- This tube parts a live 600 V winding from the moving magnet shaft inside it, which users can touch.
- Shaft: 30 mm diameter, up to 8.23 m/s, must never rub on the tube.
- A bush with a 31.74 mm sleeve reaches about 17 mm into each end and can put 630 N sideways on it.
- Coils with a 34.1 mm bore slide over the outside.
- Each end sits in an end piece bored to suit; the seat floors are 213.0 mm apart. The front end is fixed there.
- Near the rear end an O-ring with 1 mm cord seals on the outside, in a groove 35.6 mm in diameter.
- The magnets' field must pass freely and without drag.
- Water may stand in the bore; about 100 °C.
- 300 a year.

The tube must insulate, let a moving field through and hold two bushes. Metal would brake the magnets, so I use phenolic laminate tube, wound on a mandrel and ground outside by its maker. We only face it and cut the lead-ins.

The bore is 31.8 mm: 0.06 mm of play for the bushes and 0.9 mm all round the shaft. The outside is 34 mm, so the coils slide on with 0.1 mm to spare and the O-ring cord is squeezed from 1 to 0.8 mm. The wall is then 1.1 mm. A thicker one would push the coils away from the magnets and cost force. Its insulation, and its strength under a loaded bush, have to be tested.

At 212.6 mm long it leaves 0.4 mm free at the rear seat's floor, so it has room to grow with heat. Chamfers of 0.3 mm lead in the bushes and protect the O-ring.

The model, in build123d:

```python
"""Liner."""

from build123d import *

BREAK = 0.3
FORCER_L = 221
BORE_D = 31.8
LINER_D, LINER_SEAT = 34, 4  # the seat floors lie this far inside the end pieces' outer faces, which are FORCER_L apart
LINER_L = FORCER_L - 2 * LINER_SEAT - 0.4


def tube(outer, inner, length, lead_in=0):
    """A plain tube from z = 0 up, with a lead-in at both ends of its bore."""
    with BuildPart() as piece:
        with BuildSketch():
            Circle(outer / 2)
            Circle(inner / 2, mode=Mode.SUBTRACT)
        extrude(amount=length)
        if lead_in:
            chamfer(piece.edges().filter_by(GeomType.CIRCLE).sort_by(SortBy.RADIUS)[:2], lead_in)
    return piece.part


with BuildPart() as liner:
    add(tube(LINER_D, BORE_D, LINER_L))
    chamfer(liner.edges().filter_by(GeomType.CIRCLE), BREAK)  # lead-ins for the bushes and the seal

result = liner.part
```
